Two brackets tie the top of a 1.4 m battery tower to the wall behind it. All heights are from the M5 bolt that holds the bracket to the tower.

1. The bolt passes through a flat steel strap on the tower's back. The strap ends 12 above the bolt.
2. The wall is 38 behind the strap's rear face.
3. The tower's top is 24 above the bolt. The wall is drilled for an M8 anchor with the tower in place, from the front, over the top.
4. Drilled holes wander by a few millimetres sideways.
5. The bolt, 14 long under its head, must come out without moving the tower.
6. Load: 200 N on each bracket, toward or away from the wall.
7. Utility rooms and garages, 0 to 40 °C. 20,000 a year.

The bolt is below the tower's top and the anchor has to be above it, so the bracket is a Z: one leg on the strap, a web across the gap, and one leg up the wall. The anchor's slot lies 42 above the bolt, 18 over the tower, where a long drill bit gets in. It is 18 × 9, so an M8 anchor can sit 4 or 5 mm to either side.

The web is 18 above the bolt, which leaves the space behind the bolt free for drawing it out. A push toward the wall passes from the strap's upper end into the web, a few millimetres above it, and on to the wall.

A pull bends the legs. Between the bolt's flange and the anchor's washer about 28 mm is free, and both ends are clamped flat, so the moment is roughly 200 × 14 = 2,800 Nmm. On 40 × 2 that is about 105 MPa.

Stamped galvanised sheet resists damp without paint, and tumbling dulls its edges.

CAD program (FreeCAD, mm):

```python
"""Wall bracket. Lies on the strap at y = 0, under the upper tie bolt at z = 0; the slot takes an M8 anchor."""

import FreeCAD as App
import Part
from FreeCAD import Vector

CLEAR = {2.5: 2.9, 3: 3.4, 3.5: 4, 4: 4.5, 5: 5.5, 6: 6.6, 8: 9, 10: 11}  # clearance holes
TIE_T = 2
WALL_GAP = 40
WALL_BRACKET_W, WALL_STEP_Z, ANCHOR_Z, WALL_BRACKET_TOP = 40, 18, 42, 54  # from the upper tie bolt: the anchor lies 18 above the tower's top, in a drill's reach


def fillet_bends(sheet, corners, radius):
    """Round the edges along x that pass through the given (y, z) corners."""
    edges = [
        e for e in sheet.Edges
        if any(e.CenterOfMass.isEqual(Vector(0, y, z), 1e-4) for y, z in corners)
    ]
    return sheet.makeFillet(radius, edges)


far = WALL_GAP - 1.5 * TIE_T
near_face, far_face = far - TIE_T / 2, far + TIE_T / 2
step_bottom, step_top = WALL_STEP_Z - TIE_T / 2, WALL_STEP_Z + TIE_T / 2

# Section of the sheet, with sharp bends
section = [
    (0, -20),
    (TIE_T, -20),
    (TIE_T, step_bottom),
    (far_face, step_bottom),
    (far_face, WALL_BRACKET_TOP),
    (near_face, WALL_BRACKET_TOP),
    (near_face, step_top),
    (0, step_top),
]
points = [Vector(-WALL_BRACKET_W / 2, y, z) for y, z in section]
outline = Part.makePolygon(points + points[:1])
bracket = Part.Face(outline).extrude(Vector(WALL_BRACKET_W, 0, 0))

# Bends: the inside radius is one thickness
bracket = fillet_bends(bracket, [(TIE_T, step_bottom), (near_face, step_top)], TIE_T)
bracket = fillet_bends(bracket, [(0, step_top), (far_face, step_bottom)], 2 * TIE_T)

# Tie bolt hole
hole = Part.makeCylinder(CLEAR[5] / 2, WALL_GAP, Vector(0, 0, 0), Vector(0, 1, 0))

# Anchor slot, 18 long overall
r = CLEAR[8] / 2
a = 18 / 2 - r
low, high = ANCHOR_Z - r, ANCHOR_Z + r
slot_wire = Part.Wire([
    Part.LineSegment(Vector(-a, 0, low), Vector(a, 0, low)).toShape(),
    Part.Arc(Vector(a, 0, low), Vector(a + r, 0, ANCHOR_Z), Vector(a, 0, high)).toShape(),
    Part.LineSegment(Vector(a, 0, high), Vector(-a, 0, high)).toShape(),
    Part.Arc(Vector(-a, 0, high), Vector(-a - r, 0, ANCHOR_Z), Vector(-a, 0, low)).toShape(),
])
slot = Part.Face(slot_wire).extrude(Vector(0, WALL_GAP, 0))

result = bracket.cut(hole).cut(slot)
Part.show(result)
```
